A robot's lidar looks down the path at 14 degrees, and this bracket inside the sensor tower ties it to the two posts, so that the thin lid between them neither carries it nor lets it shake. Datum is the posts' front plane, midway between them, at the height of their M6 screws, which come forward through the posts 90 mm either side; the posts are 30 mm wide, and the lid's underside crosses this plane 41 mm up and falls forward at 14 degrees. The 1.05 kg lidar stands on the 2 mm lid with its axis 96 mm ahead of the posts and takes four M5 x 12 screws from below, in threads 10 mm deep on a 64 mm square; kerbs shake it at 3 g, the space is closed but can be damp, and 100 brackets are needed a year.

The bracket has to join an upright plane to one that falls at 14°, so it is a single bend: one leg on the posts, the other flat under the lid. I fold it from 2.5 mm 5052, and the bend has to match the lid, whose slope sets the lidar's tilt.

It is 210 mm wide, to the posts' outer edges. At 3 g the lidar weighs 31 N, 96 mm ahead of the posts: 3 N m on a section of 210 x 2.5 mm, or 14 MPa. The width also steadies the lidar against rolling.

The upright leg reaches 20 mm below the M6 screws and has clinch nuts there, because nobody can hold a nut inside the tower. The sloping leg ends about 16 mm beyond the front lidar screws.

The M5 holes are plain, 5.5 mm. Bracket and lid together take 4.5 mm of the screw and leave 7.5 mm for the lidar's thread.

The model, in FreeCAD:

```python
"""Lidar bracket, drawn from the foot of the tower's front, with x to the rear and z up; the brief's datum is at (167, 0, 262)."""

import math
import FreeCAD as App
import Part
from FreeCAD import Vector

SKIN = 2
STAY = 2.5
BRACKET = 3
TUBE = 30
CLEAR = {2.5: 2.9, 3: 3.4, 3.5: 4, 4: 4.5, 5: 5.5, 6: 6.6, 8: 9}  # clearance holes
CLINCH = {4: (5.4, 7.9, 2), 6: (8.7, 11, 4)}  # shank, body, height
RAKE = 14  # the tower's lid rises to the rear
RISE = math.tan(math.radians(RAKE))
SLANT = 1 / math.cos(math.radians(RAKE))
X, Y = Vector(1, 0, 0), Vector(0, 1, 0)
UP_RAKE = Vector(-RISE, 0, 1).normalize()
SIDES = (-1, 1)
RAIL_Z = 343
RAIL_ENDS = (-632, 670)
RAIL_TOP = RAIL_Z + TUBE / 2
CROSS_X = (-405, 405, RAIL_ENDS[1] - TUBE / 2)
TOWER_AT = Vector(-627, 0, RAIL_TOP + BRACKET)
TOWER_HEIGHT = 263
LIDAR_X = 71
LIDAR_SCREW = 32
MAST = (40, 30, 3, 1)
MAST_X = CROSS_X[0] - TUBE / 2 - 20
MAST_Y = 90
MAST_FRONT = MAST_X - MAST[0] / 2
LIDAR_BRACKET_Z = 623


def grid_of(x, y):
    return [(i * x, j * y) for i in SIDES for j in SIDES]


def drill(shape, diameter, depth, places, way):
    """Holes that enter at places and run down against way."""
    return shape.cut([Part.makeCylinder(diameter / 2, depth, place, way * -1) for place in places])


def strip(gauge, foot, corner, front, half):
    """A strip of width 2 x half along y, folded once at corner, from an upright wall to the raked one; the inner radius is one gauge."""
    radius = 2 * gauge
    setback = radius * math.tan(math.radians(90 + RAKE) / 2)
    centre = corner - X * radius - Vector(0, 0, setback)
    middle = (X + UP_RAKE).normalize()
    outer = [centre + way * radius for way in (X, middle, UP_RAKE)]
    inner = [centre + way * (radius - gauge) for way in (X, middle, UP_RAKE)]
    foot_inner, front_inner = foot - X * gauge, front - UP_RAKE * gauge
    profile = Part.Wire([
        Part.LineSegment(foot, outer[0]).toShape(),
        Part.Arc(*outer).toShape(),
        Part.LineSegment(outer[2], front).toShape(),
        Part.LineSegment(front, front_inner).toShape(),
        Part.LineSegment(front_inner, inner[2]).toShape(),
        Part.Arc(*reversed(inner)).toShape(),
        Part.LineSegment(inner[0], foot_inner).toShape(),
        Part.LineSegment(foot_inner, foot).toShape(),
    ])
    profile.translate(Y * -half)
    return Part.Face(profile).extrude(Y * (2 * half))


def lid_z(x, below=0):
    return TOWER_HEIGHT + x * RISE - below * SLANT


def on_lid(x, y=0):
    return Vector(x, y, lid_z(x))


ALONG_LID = Y.cross(UP_RAKE)
LIDAR_SCREWS = [on_lid(LIDAR_X) + ALONG_LID * x + Y * y for x, y in grid_of(LIDAR_SCREW, LIDAR_SCREW)]

x, front = MAST_FRONT - TOWER_AT.x, LIDAR_X - LIDAR_SCREW - 14
bracket = strip(
    STAY,
    Vector(x, 0, LIDAR_BRACKET_Z - TOWER_AT.z - 20),
    Vector(x, 0, lid_z(x, SKIN)),
    Vector(front, 0, lid_z(front, SKIN)),
    MAST_Y + MAST[1] / 2,
)
bracket = drill(bracket, CLINCH[6][0], STAY, [Vector(x, side * MAST_Y, LIDAR_BRACKET_Z - TOWER_AT.z) for side in SIDES], X)
bracket = drill(bracket, CLEAR[5], SKIN + STAY, LIDAR_SCREWS, UP_RAKE)

result = bracket
Part.show(result)
```
